A fireplace of 238 kg is hoisted into its wall by two of these, opposite each other inside its steel flue collar, so 1,200 are needed a year. The collar has a 204 mm bore. Afterwards the chimney's spigot, 203.2 mm in outside diameter and 51 mm long, is pushed into the collar from its rim and must seat fully with the eyes still there. A damper shaft crosses the bore below, its top 84 mm under the rim, in the same upright plane as the eyes. Above the shaft, the open damper plate comes within 6 mm of that plane on one side, and a 6 mm thick weight on it swings across the collar's axis, square to that plane. One eye should bear the whole mass if a sling slips. Flue gas passes the part for the fireplace's whole life.

Outside the collar the eyes would need their own room, so they stand inside, and the spigot has to pass between eye and collar. The eye is therefore a flat plate with a step. Only its lowest 22 mm touch the bore; above that it stands back 3 mm, and the slot is 53 mm deep from the rim for the 51 mm spigot.

It is laser-cut from 6 mm S235, welded in and painted. Centred on the shaft's plane, it takes up 3 mm to each side and so clears the damper plate. It reaches 46 mm inward, 56 mm short of the axis, and ends 9 mm above the shaft.

A 28 mm hole takes the hook, 23 mm from the bore. With the whole mass on one eye, the 11 mm strip above the hole sees about 170 MPa (2,330 N × 35 mm / 4 / 121 mm³); the steel yields at 235. The inner corners are rounded to 24 mm.

The model, in CadQuery:

```python
"""Lifting eye. The chimney's spigot slips down between the eye and the collar.

The origin is on the bore at the eye's foot, 75 mm under the collar's rim; y is up and -x points inward.
HEIGHT (the rim) and EYE_TOP are measured from the fireplace's underside.
"""

import cadquery as cq

HEIGHT = 1481
EYE_TOP = 1456
EYE = (46, 50)
EYE_T = 6
SPIGOT, SPIGOT_GAP = 53, 3  # room for a 51 mm spigot

(wide, high), seat = EYE, HEIGHT - SPIGOT - EYE_TOP + EYE[1]
eye = (
    cq.Workplane("XY")
    .polyline([(0, 0), (0, seat), (-SPIGOT_GAP, seat), (-SPIGOT_GAP, high), (-wide, high), (-wide, 0)])
    .close()
    .moveTo(-wide / 2, high / 2)
    .circle(14)
    .extrude(EYE_T / 2, both=True)
    .edges("|Z")
    .edges("<X")
    .fillet(24)
)

result = eye
```
